A small hook holds a circuit breaker's latch, and a solenoid striker knocks it away to trip. One block on the mechanism's back plate must carry both. Heights are from the hook's pivot, distances out from the plate's front face.

- Hook pin: axis 6 mm out, parallel to the plate; its shank is 8 mm in diameter and 10 long.
- The latch loads the hook with up to 0.57 kN downwards, in a plane 11 mm to the right of the block's face.
- Striker: flat side against that same face, M3 threads 39 mm out, 16 and 38 mm below the pivot; it pushes with 80 N.
- Plate: two 4.5 mm holes, 11 mm above and below the pivot, 6 mm left of the face.
- A moving link passes 5 to 11 mm out, its top edge up to 42 mm below the pivot.
- On a trip the latch's arm drops and swings left past the block, 0.4 to 5.4 mm out and up to 20 mm below the pivot.
- 2,000 pieces yearly, indoors.

Hook and striker have to keep their places relative to each other, so both sit on one piece. It is laser-cut from 12 mm S235 plate. Pin seat, threads and the striker's two 3.4 mm screw holes, which are too small to laser-cut through 12 mm, are then made in a jig, and the block is zinc plated.

The 12 mm thickness takes the whole 10 mm shank of the hook pin, and leaves 4 mm either side of the M4 threads in the rear edge. The pin overhangs, with the load 16 mm from the middle of its seat. Pressure at the seat's edge is 570/(8 x 10) + 6 x 570 x 16/(8 x 10²) = 76 MPa, which mild steel stands. Only 2 mm of metal remains between pin and back plate, but the load runs parallel to the plate and does not bear on it.

The outline is stepped. The foot on the plate ends 16 mm below the pivot, and the striker's limb hangs further down but starts 26 mm out. The link passes under the one and behind the other. The latch's arm swings under the foot too, with 4 mm to spare.

CAD program (FreeCAD, mm):

```python
"""Trip block."""

import FreeCAD as App
import Part
from FreeCAD import Vector

PLATE_T = 4
BACK_PLATE_Y = 341
PILLAR_Y = BACK_PLATE_Y - PLATE_T
HOOK_PIVOT = (331, 992)
STRIKER_Y = 298
BLOCK_T = 12
BLOCK_SCREWS = (981, 1003)
STRIKER_SCREWS = (954, 976)
TIGHT = 0.03  # what a press fit has in its sizes
CLEAR = {3: 3.4, 4: 4.5, 5: 5.5, 6: 6.6, 8: 9, 10: 11}
PITCH = {2: 0.4, 3: 0.5, 4: 0.7, 6: 1, 8: 1.25, 10: 1.5, 12: 1.75}
CORE = {2: 1.6, 3: 2.5, 4: 3.3, 6: 5, 8: 6.8, 10: 8.5, 12: 10.2}


def holes(d, z0, z1, at):
    return [Part.makeCylinder(d / 2, z1 - z0, Vector(x, y, z0)) for x, y in at]


def core_end(d, end):
    """The core hole of a blind thread goes two pitches deeper."""
    return end - 2 * PITCH[d]


def tapped(d, mouth, end, at):
    """Blind threads that go in along -x, at points (y, z)."""
    tools = []
    for y, z in at:
        start = Vector(mouth, y, z)
        tools.append(Part.makeCylinder(d / 2, mouth - end, start, Vector(-1, 0, 0)))
        tools.append(Part.makeCylinder(CORE[d] / 2, mouth - core_end(d, end), start, Vector(-1, 0, 0)))
    return tools


def seats(d, z0, z1, at):
    """Reamed holes that grip a dowel or a bush."""
    return holes(d - TIGHT, z0, z1, at)


def rounded_block(points, z0, z1, r):
    """A polygon extruded from z0 to z1, with all corners rounded by r."""
    corners = [Vector(x, y, z0) for x, y in points]
    face = Part.Face(Part.makePolygon(corners + corners[:1]))
    block = face.extrude(Vector(0, 0, z1 - z0))
    upright = [e for e in block.Edges if e.BoundBox.ZLength > (z1 - z0) / 2]
    return block.makeFillet(r, upright)


BLOCK_THREAD, HOOK_SHANK = (4, PILLAR_Y, PILLAR_Y - 10), 8


def make_trip_block():
    """Stands on the back plate, and carries hook and striker.

    x runs towards the back plate, whose front face is at x = 337. y is the height; the hook's pivot is at (331, 992).
    z runs to the right, and z = 0 is the face that takes the striker.
    """
    block = rounded_block(
        [(289, 947), (311, 947), (311, 976), (PILLAR_Y, 976), (PILLAR_Y, 1008), (311, 1008), (289, 984)],
        -BLOCK_T, 0, 1.5)
    tools = seats(HOOK_SHANK, -BLOCK_T, 0, [HOOK_PIVOT])
    tools += holes(CLEAR[3], -BLOCK_T, 0, [(STRIKER_Y, y) for y in STRIKER_SCREWS])
    tools += tapped(*BLOCK_THREAD, [(y, -BLOCK_T / 2) for y in BLOCK_SCREWS])
    for tool in tools:
        block = block.cut(tool)
    return block.removeSplitter()


result = make_trip_block()
Part.show(result)
```
